- Holds the strike of an oven door's latch on the cabinet's side wall, and stops the door if it is pushed too far.
- Datum: the wall's outer face, its front edge, and the latch's mid-height.
- The strike is a 304 stainless bar. Its shank is 3.2 mm thick, lies 3.5 to 13.5 mm out from the wall, and ends 2.2 mm ahead of the edge.
- With the door shut, the latch's rear face is 9 mm ahead of the edge. It reaches 20 mm out from the wall. The stop should stand 1.5 mm behind it.
- Four M4 nuts in the wall: 49.5 and 74.5 mm behind the edge, 9 mm above and below mid-height.
- At assembly the strike is set to the door: at least 1.5 mm fore and aft, 0.75 mm up and down.
- Opening pulls the strike forward with up to 84 N: 70 N from the hand and 14 N from the pane's springs.
- 400 a year.

The strike has to stand ahead of the cabinet's edge, while the nuts that hold it are well behind. An angle joins the two: 2 mm 304 sheet, 45 mm wide, laser-cut and bent once. It welds to the stainless strike without a change of metal.

The long leg measures 106 mm, of which 98.5 mm lies on the wall. The short one stands 20 mm out, as far as the latch, and 1.5 mm behind it, so a hard push lands on the flange and not on the strike.

A 3.4 mm slot in the flange takes the shank. Its closed end, 13.5 mm out, sets the strike's position for welding. The pull bends the flange's root, less the slot, at 84 × 7.5 / ((45 − 3.4) × 2² / 6) = 23 MPa.

The four screw holes are 7.5 x 5.5 mm. Round M4 screws they allow 1.75 mm fore and aft and 0.75 mm in height. Outer corners are rounded to 3 mm.

The model, in build123d:

```python
"""Strike plate.

x runs back from 18 mm ahead of the wall's front edge, y up from the latch's mid-height, z out from the wall's outer face.
"""

from build123d import *

SKIN = 1
PLATE = 1.5
CLEAR_M4 = 4.5
SETTING = 3
LATCH_H = 18.5
THROAT_H = 14
NECK = 3.2
STRIKE_H = 10
STRIKE_X, STRIKE_L, STRIKE_W, STRIKE_T, STRIKE_Z = 10.5, 106, 45, 2, PLATE + (THROAT_H - STRIKE_H) / 2
STRIKE_HOLES = [Pos(80, 0) * p for p in GridLocations(25, 18, 2, 2)]
CUT = Mode.SUBTRACT


def fold(plane, path, start, end, t=SKIN, r=None):
    """Folded sheet from start to end across the plane; the metal lies to the left of the path."""
    corners, way = [Vector(p) for p in path], sum(plane.z_dir)
    left = [(b - a).normalized().rotate(Axis.Z, 90) for a, b in zip(corners, corners[1:])]
    middle = [p + (m + n) * (t / 2 / (1 + m.dot(n))) for p, m, n in zip(corners, left[:1] + left, left + left[-1:])]
    with BuildSketch(plane.offset(way * start)) as section:
        with BuildLine():
            FilletPolyline(*middle, radius=(r or t) + t / 2)
        trace(line_width=t)
    extrude(section.sketch, end - start, dir=plane.z_dir * way)


def slab(w, h, z0, z1, r=0, mode=Mode.ADD):
    with BuildSketch(Plane.XY.offset(z0)) as outline:
        RectangleRounded(w, h, r) if r else Rectangle(w, h)
    add(extrude(outline.sketch, z1 - z0, mode=Mode.PRIVATE), mode=mode)


with BuildPart() as plate:
    fold(Plane.XZ, [(STRIKE_X, PLATE + LATCH_H), (STRIKE_X, 0), (STRIKE_X + STRIKE_L, 0)], -STRIKE_W / 2, STRIKE_W / 2, STRIKE_T)
    fillet(plate.edges().filter_by(Axis.X).group_by(Axis.Z)[-1] + plate.edges().filter_by(Axis.Z).group_by(Axis.X)[-1], 3)
    with Locations((STRIKE_X, 0)):
        slab(6 * STRIKE_T, NECK + 0.2, 0, STRIKE_Z + STRIKE_H, mode=CUT)
    with Locations(*STRIKE_HOLES):  # to set its height and the door's pull on the gasket
        slab(CLEAR_M4 + SETTING, CLEAR_M4 + 1, 0, STRIKE_T, CLEAR_M4 / 2, CUT)

result = plate.part
```
